This lid closes a tackle case whose contents must show through it. Datum: centre of the tray's plan, z 0 on its ledge, y rearward.

- **Tray rim, outside:** x ±124, y ±83.9, 7.4 high, falling at 22° ahead of y -81. Beyond x ±97, corner blocks reach y -93, cut off from (±105, -93) to (±124, -80.3). Ledge 2.2 wider; between the corner blocks it reaches y -93.8.
- **Dividers:** tops at z 7.3; keep gaps under 1 mm.
- **Hinge hooks:** 3.2 bore, open below, 31 long, at x ±79, y 89, z -3.5; a spring catch in the middle of each snaps under the bar.
- **Latch ears:** 2.88 bore, 3 wide, inner faces x ±90.5, axis y -89.8, z 4.8; each pulls down 25 N.
- **Ledge slot:** 19.8 x 2.4 at y -88, to hold the front wall in.
- **Case above:** 7 mm feet, 0.8 high, at x ±104, y ±64.

A thumb steadies the front. Salt spray, oily lures, -10 to 50 °C. Quantity: 200,000 yearly, without tool slides.

The lid is a 1.5 mm shell, injection moulded in clear polypropylene copolymer, which stands the salt, lures and cold. Its skirt follows the rim with 0.6 mm clearance and lands on the ledge.

A large panel is sunk 0.3 mm. It brings the underside to z 7.6, 0.3 mm over the dividers, and gives the feet of the case above a place to stand. It steps round a thumb patch with eight low grip ribs.

At the rear, two 3 mm bars run between 2 mm brackets set 32 mm apart, which leaves 0.5 mm beside the hooks at each end.

In front, 3 mm pivots run from a cheek to the corner block. Held at both ends over 5.2 mm, they see 25 x 5.2 / 4 / 2.65 = 12 MPa. They are 0.12 mm tight in the ears. The parting line halves bars and pivots, so no slide is needed.

A tongue 18 mm long enters the ledge slot. The thin, flat top will bow under load.

The part in CadQuery (millimetres):

```python
"""Lid."""

from math import radians, tan
import cadquery as cq

WALL = 1.5
DRAFT = 1
HALF_LENGTH = 122.5
ROWS = 4
ROW_PITCH = 41.5
PARTITION = 1.2
ROW = ROW_PITCH - PARTITION
ROW_Y = [(k - (ROWS - 1) / 2) * ROW_PITCH for k in range(ROWS)]
HALF_DEPTH = ROW_Y[-1] + ROW / 2
NOTCH_X, HORN_X, HORN_Y, CHAMFER_Y = 98.5, 104.5, 91.5, 79.5
CORNER_R = 5.5
CHAMFER_R = 6
HORN_R = 2.5
NOTCH_R = 2.5
LEDGE_Z = 29
LEDGE = 3.7
HINGE_X, HINGE_Y, HINGE_Z, HINGE_SPAN, BRACKET, BRACKET_R = 79, 89, 25.5, 34, 2, 2.2
BAR_D = 3
LUG_Y = HALF_DEPTH + LEDGE + 0.4  # where the brackets pass the ledge
LID_H, LID_GAP, LID_R = 9.4, 0.6, 2
SKIRT = 2 * WALL + LID_GAP
CROWN_Y, CROWN_R = 78, 28
PANEL_X, PANEL_REAR, PANEL_FRONT, PANEL_SUNK, PANEL_R = 110, 71, 69, 0.3, 2.5
THUMB_X, THUMB_Y, THUMB_FLARE = 48, 54, 6
GRIPS, GRIP_PITCH, GRIP_Y, GRIP_L, GRIP_W, GRIP_H = 8, 3, 69, 94, 1.4, 0.4
PIVOT_Y, PIVOT_Z, CHEEK, CHEEK_R = 89.8, 4.8, 3, 1.8
SHELF_Y, TONGUE_L, TONGUE_T, TONGUE_H, TONGUE_Y = 90.5, 18, 1.2, 1.5, 88
LATCH_L = 187
EAR_W = 3
EAR_PLAY = 0.8
EAR_X = LATCH_L / 2 - EAR_W


def lean(height, angle=DRAFT):
    return height * tan(radians(angle))


def drafted(plan, z, height, angle=DRAFT):
    """A closed wire at level z, extruded up or down by height with its sides leaning in."""
    return cq.Workplane(obj=plan).toPending().extrude(height, taper=angle).translate((0, 0, z))


def web(points, eye, eye_r, thickness, z, angle):
    """A side view with a round eye made into an upright plate that is so thick at level z and thins upward by angle."""
    half, reach = thickness / 2, 20
    wide, narrow = half + lean(reach, angle), half - lean(reach, angle)
    wedge = (
        cq.Workplane("XZ")
        .polyline([(-wide, z - reach), (wide, z - reach), (narrow, z + reach), (-narrow, z + reach)])
        .close()
        .extrude(2 * HALF_DEPTH, both=True)
    )
    return (
        cq.Workplane("YZ")
        .polyline(points).close().extrude(thickness, both=True)
        .moveTo(*eye).circle(eye_r).extrude(thickness, both=True)
        .intersect(wedge)
    )


def corners(grow):
    """The corners (x, y, radius) of the case's plan, grow outside the inside of the rim."""
    end, rear, horn = HALF_LENGTH + grow, HALF_DEPTH + grow, HORN_Y + grow
    right = [(NOTCH_X - grow, -rear, max(NOTCH_R - grow, 0.5)), (NOTCH_X - grow, -horn, HORN_R + grow),
             (HORN_X + grow / 3, -horn, CHAMFER_R + grow), (end, -CHAMFER_Y - grow / 2, CHAMFER_R + grow),
             (end, rear, CORNER_R + grow)]
    return right + [(-x, y, r) for x, y, r in reversed(right)]


def rounded(points):
    """A closed wire through the corners (x, y, radius)."""
    plan = cq.Wire.makePolygon([cq.Vector(x, y, 0) for x, y, _ in points], close=True)
    for x, y, r in points:
        corner = cq.selectors.NearestToPointSelector((x, y, 0)).filter(plan.Vertices())
        plan = plan.fillet2D(r, corner)
    return plan


def symmetric(right):
    """An outline from its right half, which is listed upward."""
    return [*right, *[(-x, y) for x, y in reversed(right)]]


def lid_skin(inset):
    """The lid as a solid block, inset under its outer faces."""
    top, grow, crown = LID_H - inset, SKIRT - inset, CROWN_R - inset
    depth = HALF_DEPTH + grow
    flat = (
        cq.Workplane("XY")
        .center(0, -depth / 2)
        .rect(2 * (NOTCH_X - SKIRT - inset - 1), depth)
        .extrude(top, taper=DRAFT)
        .faces(">Z").edges("<Y").fillet(LID_R - inset)
    )
    # The horns curve down to the front, and the middle stays flat
    side = (
        cq.Workplane("YZ")
        .moveTo(4 * HALF_DEPTH, top)
        .lineTo(-CROWN_Y, top)
        .tangentArcPoint((-CROWN_Y - crown, top - crown), relative=False)
        .lineTo(4 * HALF_DEPTH, top - crown)
        .close()
        .extrude(2 * HALF_LENGTH, both=True)
    )
    skin = (
        drafted(rounded(corners(grow)), 0, top)
        .intersect(side)
        .faces().filter(lambda face: face.normalAt().z > 0.5)
        .edges().filter(lambda edge: abs(edge.Center().y + CROWN_Y) > 0.01)
        .fillet(LID_R - inset)
        .union(flat)
    )
    # Sunk panel, stepped round the thumb patch
    right = [(THUMB_X, -THUMB_Y), (THUMB_X + THUMB_FLARE, -PANEL_FRONT), (PANEL_X, -PANEL_FRONT), (PANEL_X, PANEL_REAR)]
    panel = rounded([(x, y, PANEL_R) for x, y in symmetric(right)])
    if inset:
        panel = panel.offset2D(inset / 2)[0]
    return skin.cut(drafted(panel, top, -PANEL_SUNK, 40))


def make_lid():
    skirt, drop = HALF_DEPTH + SKIRT, HINGE_Z - LEDGE_Z
    bracket = web(
        [(skirt - 1, 0), (LUG_Y, 0), (HINGE_Y - BRACKET_R, drop), (HINGE_Y + BRACKET_R, drop),
         (HINGE_Y + 1, 2), (skirt - 0.5, LID_H - LID_R), (skirt - 1, LID_H - LID_R)],
        (HINGE_Y, drop), BRACKET_R, BRACKET, drop, DRAFT,
    )
    cheek = web(
        [(1 - skirt, 0), (1 - skirt, PIVOT_Z - 1), (CHEEK_R + 0.2 - PIVOT_Y, PIVOT_Z - 1), (CHEEK_R - PIVOT_Y, PIVOT_Z),
         (-PIVOT_Y - CHEEK_R, PIVOT_Z), (-PIVOT_Y - CHEEK_R - lean(PIVOT_Z), 0)],
        (-PIVOT_Y, PIVOT_Z), CHEEK_R, CHEEK, PIVOT_Z, DRAFT,
    )
    cheek_x = EAR_X - EAR_PLAY - CHEEK / 2

    grips = (
        cq.Workplane("XY", origin=(0, -GRIP_Y, LID_H))
        .rarray(1, GRIP_PITCH, 1, GRIPS)
        .slot2D(GRIP_L, GRIP_W)
        .extrude(GRIP_H, taper=30)
    )
    # Shelf along the notch, with a tongue that ties the tray's front wall to the lid
    shelf = cq.Workplane("XY", origin=(0, -SHELF_Y, 0)).box(
        2 * cheek_x, SHELF_Y - skirt + 1, WALL, centered=(True, False, False)
    )
    tongue = (
        cq.Workplane("XY", origin=(0, -TONGUE_Y, 0))
        .rect(TONGUE_L, TONGUE_T)
        .extrude(-TONGUE_H, taper=8)
    )
    lid = lid_skin(0).union(grips).union(shelf).union(tongue)

    reach = NOTCH_X - SKIRT + WALL - cheek_x
    for side in (-1, 1):
        # The latch's pivots run from two cheeks to the horns
        pivot = (
            cq.Workplane("YZ", origin=(side * cheek_x, -PIVOT_Y, PIVOT_Z))
            .circle(BAR_D / 2)
            .extrude(side * reach)
        )
        lid = lid.union(cheek.translate((side * cheek_x, 0, 0))).union(pivot)
        # Hinge bars, each between two brackets
        bar = (
            cq.Workplane("YZ", origin=(side * HINGE_X, HINGE_Y, drop))
            .circle(BAR_D / 2)
            .extrude(HINGE_SPAN / 2, both=True)
        )
        for end in (-HINGE_SPAN / 2, HINGE_SPAN / 2):
            lid = lid.union(bracket.translate((side * HINGE_X + end, 0, 0)))
        lid = lid.union(bar)
    return lid.cut(lid_skin(WALL))


result = make_lid()
```
